One knob pulls the drawer of a colonial-style bedside cabinet and another the door. Both are the same part, so 2,400 are needed a year.

- It should look old and ornamental, in a dark metal tone.
- It stands on a flat wooden face, 20 mm thick, with a 4.5 mm hole. Datum: that face.
- An M4 x 30 screw comes from behind, over 1.3 mm of washers, and stands 8.7 mm out of the face.
- The narrowest areas it is seen against are 39 mm high on the drawer and 51 mm wide on the door.
- Fingers must get behind it.
- Loads: 200 N, straight out or downwards.
- The budget allows one small dedicated tool for this part.

Ornament in relief, 2,400 a year and money for one tool point to a zinc die casting, darkened and lacquered.

The rosette is 37 mm across, just inside the 39 mm area. Eight swirled petals, each with three flutes up to 1.4 mm deep, surround a small boss. The plate is 3.5 mm thick and stands 19 mm off the wood, which leaves room for fingertips.

The stem tapers from 10 mm at the wood to about 11 mm at the plate, so it leaves the die. A 200 N push downwards levers the knob on the stem's edge and puts about 0.8 kN into the screw (200 × 21 / 5). An M4 screw bears that; whether the wood dents is to be tested.

A tapered core, 3 mm at the mouth and 20 mm deep, keeps the stem's walls at 3.5 to 4.5 mm, close to the plate. A short core would leave a thick lump behind the boss that could turn porous. The price is a slender core pin that will wear. The hole is then drilled to 3.3 mm and tapped M4 for 11 mm, more than the screw's 8.7 mm.

CAD program (FreeCAD, mm):

```python
"""Knob."""

import math

import FreeCAD as App
import Part
from FreeCAD import Vector

KNOB_SCREW = (4, 30)
KNOB_D, KNOB_T, BOSS_D, BOSS_H, STEM_L = 37, 3.5, 9.5, 3.5, 19
PETALS, SCALLOP, SCALLOP_R = 8, 0.7, 4
SWIRL_X, SWIRL_R, SWIRL_END = 24, 27, 50
FLUTES = [(11, 1.4), (17, 0.9), (17, 0.9)]  # start angle and depth of each flute; all petals alike
FLUTE = [(-0.25, 0), (0.25, 0), (1.1, 2), (-1.1, 2)]
STEM_D, CORE_D, CORE_DEPTH, DRAFT = 10, 3, 20, 0.025
TAP_DRILL, TAP_DEPTH, DRILL_DEPTH = 3.3, 11, 14

O, Z = Vector(0, 0, 0), Vector(0, 0, 1)


def outline(corners):
    """A face through corners (u, v) or (u, v, radius)."""
    points = [Vector(c[0], 0, c[1]) for c in corners]
    edges, ends = [], []
    for i, corner in enumerate(corners):
        p = points[i]
        if len(corner) == 2:
            ends.append((p, p))
            continue
        radius = corner[2]
        a = (points[i - 1] - p).normalize()
        b = (points[(i + 1) % len(points)] - p).normalize()
        half = a.getAngle(b) / 2
        length = radius / math.tan(half)
        middle = p + (a + b).normalize() * (radius / math.sin(half) - radius)
        start, end = p + a * length, p + b * length
        edges.append(Part.Arc(start, middle, end).toShape())
        ends.append((start, end))
    for (_, start), (end, _) in zip(ends, ends[1:] + ends[:1]):
        edges.append(Part.makeLine(start, end))
    return Part.Face(Part.Wire(Part.sortEdges(edges)[0]))


def knob_casting():
    """A rosette of swirled, fluted petals round a boss, on a tapered and cored stem."""
    r, face = KNOB_D / 2, STEM_L + KNOB_T
    section = [(0, CORE_DEPTH), (CORE_D / 2 - DRAFT * CORE_DEPTH, CORE_DEPTH, 0.8), (CORE_D / 2, 0), (STEM_D / 2, 0),
               (STEM_D / 2 + DRAFT * STEM_L, STEM_L, 1), (r, STEM_L), (r - 0.2, face, 1.5),
               (BOSS_D / 2, face), (BOSS_D / 2 - 1, face + BOSS_H, 4), (0, face + BOSS_H)]
    swirl = Vector(SWIRL_X, 0, 0)
    petal = []
    for k, (start, depth) in enumerate(FLUTES):
        flute = outline([(SWIRL_X + u - SWIRL_R, v + face - depth) for u, v in FLUTE])
        flute = flute.revolve(swirl, -Z, SWIRL_END - start).rotated(swirl, Z, -start)
        petal.append(flute.rotated(O, Z, k * 360 / PETALS / len(FLUTES)))

    # The seam lies in a scallop, where it splits no face of the rim
    knob = outline(section).revolve(O, Z, 360).rotated(O, Z, 180 / PETALS)
    at_rim = math.degrees(math.acos((r ** 2 + SWIRL_X ** 2 - SWIRL_R ** 2) / (2 * r * SWIRL_X)))
    for i in range(PETALS):
        for flute in petal:
            knob = knob.cut(flute.rotated(O, Z, 180 / PETALS - at_rim + i * 360 / PETALS))

    scallop = Part.makeCone(SCALLOP_R, SCALLOP_R + 0.5, KNOB_T, Vector(r + SCALLOP_R - SCALLOP, 0, STEM_L))
    for i in range(PETALS):
        knob = knob.cut(scallop.rotated(O, Z, 180 / PETALS + i * 360 / PETALS))
    return knob


result = (
    knob_casting()
    .cut(Part.makeCylinder(TAP_DRILL / 2, DRILL_DEPTH))
    .cut(Part.makeCylinder(KNOB_SCREW[0] / 2, TAP_DEPTH))  # M4, the standard thread of furniture knobs
    .removeSplitter()
)
Part.show(result)
```
